A 5.2 kg battery pack stands on the steel base plate of a small robot and needs something at each end to keep it from sliding. Take the pack's end face and the plate's top as datums. A foam pad, 38 wide, 24 high and 4 thick, goes between, centred 18 mm up and squeezed to 2.8 mm. The plate has two M5 threads on the pack's centreline, 32.8 and 82.8 mm out from its end.

At one end the pack's handle sticks out 25 mm, from 45 mm up. At the other, two posts leave 46 mm of width between them. Hard braking gives about 16 N; allow 100 N for knocks. The stop at the handle end comes off whenever the battery is changed, with a hex key. One design for both ends, please: 400 a year.

An angle of 2 mm DC01 sheet does the job: one laser cut, one bend, zinc plating. Its upright stands 2.8 mm from the pack, which sets the foam's squeeze.

The upright is 32 mm high. That backs the whole pad, whose top is at 30, and leaves 13 mm under the handle. The width of 40 covers the 38 mm pad and passes between the posts with 3 mm a side.

The foot runs 90 mm away from the pack, so both screws are clear of it and a key reaches them from above. Two screws in line, 50 mm apart, stop the bracket from turning, which one screw wouldn't.

A knock of 100 N acts 16 mm above the foot's top: 1,600 N mm on a section of 40 x 2 is 60 MPa at the bend. At the first 5.5 mm hole the lever is 17 mm, to the middle of the foot: 1,700 N mm on 34.5 x 2 is about 74 MPa. Both are well below the yield of mild sheet.

The model, in CadQuery:

```python
"""Battery stop. x runs away from the pack, from the upright's padded face, 2.8 mm off the pack's end; z runs up from the plate's top."""

import cadquery as cq

TAB_T = 2
CLEAR = {3: 3.4, 4: 4.5, 5: 5.5, 6: 6.6}

length, high, width = 90, 32, 40
foot = [(x, 0) for x in (30, 80)]

# The section of a bent sheet, with an inner radius of one thickness
inner_r = TAB_T
outer_r = inner_r + TAB_T

angle = (
    cq.Workplane("XZ")
    .moveTo(length, 0)
    .lineTo(outer_r, 0)
    .tangentArcPoint((0, outer_r), relative=False)
    .lineTo(0, high)
    .lineTo(TAB_T, high)
    .lineTo(TAB_T, outer_r)
    .tangentArcPoint((outer_r, TAB_T), relative=False)
    .lineTo(length, TAB_T)
    .close()
    .extrude(width / 2, both=True)
)

result = (
    angle.copyWorkplane(cq.Workplane("XY", origin=(0, 0, TAB_T)))
    .pushPoints(foot)
    .hole(CLEAR[5])
)
```
